Behind this front half of a robot's head sit a depth camera and a thermal camera. Datum is the top of the sensor plate, on the neck's upright axis. The depth camera, 124 x 29 x 26 mm, looks 15 degrees down; its middle lies 22 mm below the plate, and it reaches 132 mm forward. Below it a tinted window is to be held, 49 mm high, 64 mm wide at the top and 54 mm at the bottom, with its upper edge 59 mm below the plate. Two M4 threads in the plate lie 45 mm to each side and 78 mm forward. A 73 mm scanner stands 62 mm forward, in the plane where the rear shell adjoins. The shell comes off for work on the cameras. 20 are needed each year.

Only two screws hold the shell, so it comes off forward without disturbing a camera. Their 13 mm bosses stand on the sensor plate, with 4 mm floors.

It is printed from PA12 powder, 2.6 mm thick, and painted; at 20 a year no mould would pay. The rear edge stops 0.2 mm short of the joint plane, and takes half of a 75 mm hole for the scanner.

Tilted by 15 degrees, the 29 mm high camera fills about 35 mm of height. Its opening is therefore 126 x 36 mm, with 10 mm corners: 1 mm of air at each side and a little less above.

The face round the window is sunk 2.2 mm below the cheeks. A plain cut would leave almost no wall there, so a lining behind it keeps 2.3 mm. The window's opening is cut straight through, so the tinted pane has no ledge to lie on: its rim is bonded to the edge of that wall all round, and it must be held at its depth until the bond has set.

CAD program (CadQuery, mm):

```python
"""Face shell. The origin lies on the neck's upright axis, 1697 below the top of the sensor plate; z points up and -y forward."""

import math
import cadquery as cq

CLEARANCE = {2.5: 2.9, 3: 3.4, 4: 4.5, 5: 5.5, 6: 6.6, 8: 9}
COUNTERBORE = {2.5: 5.2, 3: 6.2, 4: 7.5, 5: 9.2, 6: 11, 8: 14}


def outline(corners):
    """A closed wire from corners (a, b) or (a, b, radius)."""
    wire = cq.Wire.makePolygon([cq.Vector(*c[:2]) for c in corners], close=True)
    for a, b, *radius in corners:
        if radius:
            corner = min(wire.Vertices(), key=lambda v: (v.Center() - cq.Vector(a, b)).Length)
            wire = wire.fillet2D(radius[0], [corner])
    return wire


def prism(wire, start, deep):
    """An outline extruded forward from y = -start."""
    return cq.Workplane("XZ").workplane(offset=start).placeSketch(cq.Sketch().face(wire)).extrude(deep)


def both_sides(corners):
    """An outline's half at a > 0, completed by its mirror image."""
    return corners + [(-a, *rest) for a, *rest in reversed(corners)]


PAD_TOP = 1693
SENSOR_PLATE_T = 4
SENSOR_BEND = 4
SENSOR_FRONT = -106
FACE_SCREWS = [(-45, -78), (45, -78)]
LIDAR_Y = -62
CAMERA_TILT = 15
CAMERA_DROP = 9
SENSOR_EDGE = SENSOR_FRONT + SENSOR_PLATE_T + SENSOR_BEND
FIRST_BEND = cq.Location((0, SENSOR_EDGE, PAD_TOP - SENSOR_BEND), (1, 0, 0), 90 + CAMERA_TILT)
SENSOR_SLANT_FACE = FIRST_BEND * cq.Location((0, 0, SENSOR_BEND + SENSOR_PLATE_T))
CAMERA_PLACE = SENSOR_SLANT_FACE * cq.Location((0, -CAMERA_DROP, 0))


def section(x, y0, y1, z0, z1, n, mid):
    """The outline across X at x: y0 to y1 wide at height mid, z0 to z1 high. n: 2 an ellipse, 3 full, 6 nearly square."""
    y, half, edges = (y0 + y1) / 2, (y1 - y0) / 2, []
    for high in (z1 - mid, z0 - mid):
        turns = [k * math.pi / 400 for k in range(401)]
        rise = [abs(math.sin(t)) ** (2 / n) if 0 < k < 400 else 0 for k, t in enumerate(turns)]
        fine = [cq.Vector(x, y + half * math.copysign(abs(math.cos(t)) ** (2 / n), math.cos(t)), mid + high * r) for t, r in zip(turns, rise)]
        run = [0]
        for a, b in zip(fine, fine[1:]):
            run.append(run[-1] + (b - a).Length)
        points = [fine[0]]
        for k in range(1, 12):
            s = run[-1] * k / 12
            i = sum(r <= s for r in run) - 1
            points.append(fine[i] + (fine[i + 1] - fine[i]) * ((s - run[i]) / (run[i + 1] - run[i])))
        points.append(fine[-1])
        ways = [cq.Vector(0, 0, way * high).normalized() * (run[-1] / 12) for way in (1, -1)]
        edges.append(cq.Edge.makeSpline(points, tangents=ways, parameters=list(range(13)), scale=False))
    return cq.Wire.assembleEdges(edges)


def rounded(s, depth):
    """Rows that close the upper end s over depth, flat with an edge of that radius."""
    x, y0, y1, z0, z1, n, mid = s
    out = []
    for f in (1, 0.99, 0.97, 0.93, 0.87, 0.8, 0.7, 0.6, 0.5, 0.4, 0.3, 0.2, 0.12):
        edge = depth * (1 - f)
        out.append((x - depth * (1 - math.sqrt(1 - f * f)), y0 + edge, y1 - edge, z0 + edge, z1 - edge, n, mid))
    return out


def even(rows):
    """Rows at even steps, on curves that pass through the given ones and never overshoot them: a loft through uneven sections bulges."""
    steps = [math.hypot(b[0] - a[0], max(abs(v - u) for u, v in zip(a[1:5], b[1:5]))) for a, b in zip(rows, rows[1:])]
    rates = [[(v - u) / h for u, v in zip(a, b)] for a, b, h in zip(rows, rows[1:], steps)]
    slopes = [rates[0], *([2 * p * q / (p + q) if p * q > 0 else 0 for p, q in zip(a, b)] for a, b in zip(rates, rates[1:])), rates[-1]]
    out, count = [], min(max(round(sum(steps) / 15), 20), 40)
    for i in range(count):
        s, k = i * sum(steps) / (count - 1), 0
        while k < len(steps) - 1 and s > steps[k]:
            s, k = s - steps[k], k + 1
        t, h = s / steps[k], steps[k]
        out.append([(1 + 2 * t) * (1 - t) ** 2 * a + t * (1 - t) ** 2 * h * p + t * t * (3 - 2 * t) * b + t * t * (t - 1) * h * q for a, b, p, q in zip(rows[k], rows[k + 1], slopes[k], slopes[k + 1])])
    return out


WALL, BOSS_D, BOSS_FLOOR = 2.6, 13, 4
FRONT = cq.Plane(origin=(0, 0, 0), xDir=(0, 0, 1), normal=(0, -1, 0))  # rows: height, the two sides, then how far forward they begin and end
HELMET = [(1568, -30, 30, 42, 104, 2.4), (1586, -53, 53, 2, 118, 2.4), (1615, -73, 73, -44, 125, 2.5), (1655, -82, 82, -56, 126, 2.8), (1685, -80, 80, -52, 121, 3.2), (1706, -74, 74, -44, 114, 3.5)]
HELMET_SEAM, VISOR = LIDAR_Y, both_sides([(27, 1589, 5), (32, 1638, 4)])
MASK, MASK_DEEP = both_sides([(31, 1582, 6), (41, 1622, 20), (70, 1664, 10), (90, 1668)]), 2.5  # the face lies deeper than the cheeks, below the brow


def helmet_skin(wall=0.0):
    """The helmet as a smooth solid. With wall: the room inside, which runs past the open lower end."""
    rows = [(*r, (r[3] + r[4]) / 2) for r in HELMET]
    near = [(rows[max(k - 1, 0)], rows[min(k + 1, len(rows) - 1)]) for k in range(len(rows))]
    rows = [(r[0], *(r[i] + wall * math.hypot(1, (b[i] - a[i]) / (b[0] - a[0])) * (1 if i % 2 else -1) for i in range(1, 5)), *r[5:]) for r, (a, b) in zip(rows, near)]
    if wall:
        rows[0] = (rows[0][0] - 1, *rows[0][1:])
    x, *rest = rows.pop()
    rows += rounded((x - wall, *rest), max(7 - wall, 1))
    wires = [section(*r).moved(cq.Location(FRONT)) for r in even(rows)]
    return cq.Workplane(obj=cq.Solid.makeLoft(wires))


def helmet_front():
    """The helmet's shell in front of the seam."""
    top = PAD_TOP + SENSOR_PLATE_T
    bosses = cq.Workplane("XY", origin=(0, 0, top)).pushPoints(FACE_SCREWS).circle(BOSS_D / 2).extrude(7.5)
    neck = (
        cq.Workplane("YZ")
        .polyline([(-74, 1555), (-64, 1590), (0, 1610), (70, 1644), (70, 1555)])
        .close()
        .extrude(100, both=True)
    )  # room for the neck
    front = cq.Workplane("XZ", origin=(0, HELMET_SEAM - 0.2, 1640)).rect(200, 200).extrude(100)
    return (
        helmet_skin()
        .cut(helmet_skin(WALL))
        .union(bosses)
        .copyWorkplane(cq.Workplane("XY", origin=(0, 0, top + 12)))
        .pushPoints(FACE_SCREWS)
        .cboreHole(CLEARANCE[4], COUNTERBORE[4], 12 - BOSS_FLOOR, 12)
        .pushPoints([(0, LIDAR_Y)])
        .hole(75, 12)
        .cut(neck)
        .intersect(front)
    )


CAMERA = (124, 29, 23)

lining = (
    prism(outline(MASK).offset2D(WALL)[0], 4 - HELMET_SEAM, 70)
    .intersect(helmet_skin(WALL / 2))
    .cut(helmet_skin(MASK_DEEP + 2))
)
mask = prism(outline(MASK), 4 + WALL - HELMET_SEAM, 70).cut(helmet_skin(MASK_DEEP - 0.3))
visor = prism(outline(VISOR), 80, 60)

camera_z = (CAMERA_PLACE * cq.Location((0, 0, CAMERA[2] / 2 + 1.5))).toTuple()[0][2]
camera = (
    cq.Workplane("XZ", origin=(0, SENSOR_FRONT + 14, camera_z))
    .rect(CAMERA[0] + 2, CAMERA[1] + 7)
    .extrude(50)
    .edges("|Y")
    .fillet(10)
)

face = helmet_front().union(lining).cut(mask).cut(visor).cut(camera)

result = face
```
